Above each pole of an 80 kA circuit breaker, 14 steel plates split and cool the arc, and a part over their upper edges has to keep those edges apart and make the hot gas turn before it reaches the vented lid. The plates are 2 thick at 6.5 pitch, each with two tabs 8 wide and 2 high, 16 either side of the middle. They stand in a shaft whose opening is 68.9 wide and 104.9 long and begins 4.5 ahead of the first plate's middle; the lid presses down with a rim 2.7 wide along the shaft's walls, 2 above the plates, and its vents lie between 7.5 and 24.5 on each side of the middle. With three poles a breaker, 75,000 are needed each year.

This sheet touches all 14 plates, so it must insulate: metal would join them and short out the split arc. Glass-polyester laminate GPO-3 does that and bears the arc's heat briefly. At 2 mm it fills the space between plates and lid, which clamps it without screws.

It measures 68.4 x 104.4, which leaves 0.25 a side in the shaft. The 28 slots of 8.4 x 2.2 take the plates' tabs with 0.2 of play, and so hold each upper edge in its place. Strips of 4.3 remain between the slots.

The gas leaves by six long vents: 12 wide along the middle, and 5 wide near each side, from 24 to 29. The lid's own vents lie between 7.5 and 24.5, so the gas has almost no straight way out and must turn sideways under the lid. A bridge of 3 mm halfway along each row ties the sheet together.

The outline is flat, and a die punches it with all its openings from sheet; 75,000 a year pay for that tool. A laser would need none, but it chars the edges of this laminate. The sheet's long edges lie across all 14 plates, and the carbon there could join them as metal would.

The model, in CadQuery:

```python
"""Chute baffle. y counts from the face of the breaker's fascia, 173 ahead of the first plate's middle, and z from the plates' upper edges."""

import cadquery as cq

PLAY = 0.2
CHUTE_X = 39.5
CHUTE_Y = (164.5, 277.5)
CHUTE_WALL = 4
SPLITTER_COUNT = 14
SPLITTER_T = 2
SPLITTER_PITCH = 6.5
SPLITTER_Y = 173
SPLITTERS = [SPLITTER_Y + k * SPLITTER_PITCH for k in range(SPLITTER_COUNT)]
SPLITTER_TABS, SPLITTER_TAB_W, BAFFLE_T = (-16, 16), 8, 2


def make_chute_baffle():  # spaces the splitters by their tabs; its vents are staggered against the lid's
    width = 2 * (CHUTE_X - CHUTE_WALL - 1.3)
    length = CHUTE_Y[1] - CHUTE_Y[0] - 2 * (CHUTE_WALL + 0.3)
    baffle = (
        cq.Workplane("XY", origin=(0, sum(CHUTE_Y) / 2, 0))
        .rect(width, length)
        .extrude(BAFFLE_T)
        .edges("|Z")
        .fillet(2)
    )
    tabs = (
        cq.Workplane("XY")
        .pushPoints([(x, y) for x in SPLITTER_TABS for y in SPLITTERS])
        .rect(SPLITTER_TAB_W + 0.4, SPLITTER_T + PLAY)
        .extrude(BAFFLE_T)
    )
    baffle = baffle.cut(tabs)
    for x, wide in ((-26.5, 5), (0, 12), (26.5, 5)):
        for start, end in ((SPLITTERS[0], SPLITTERS[7] - 1.5), (SPLITTERS[7] + 1.5, SPLITTERS[-1] + 10)):
            vent = cq.Workplane("XY").center(x, (start + end) / 2).rect(wide, end - start).extrude(BAFFLE_T)
            baffle = baffle.cut(vent)
    return baffle


result = make_chute_baffle()
```
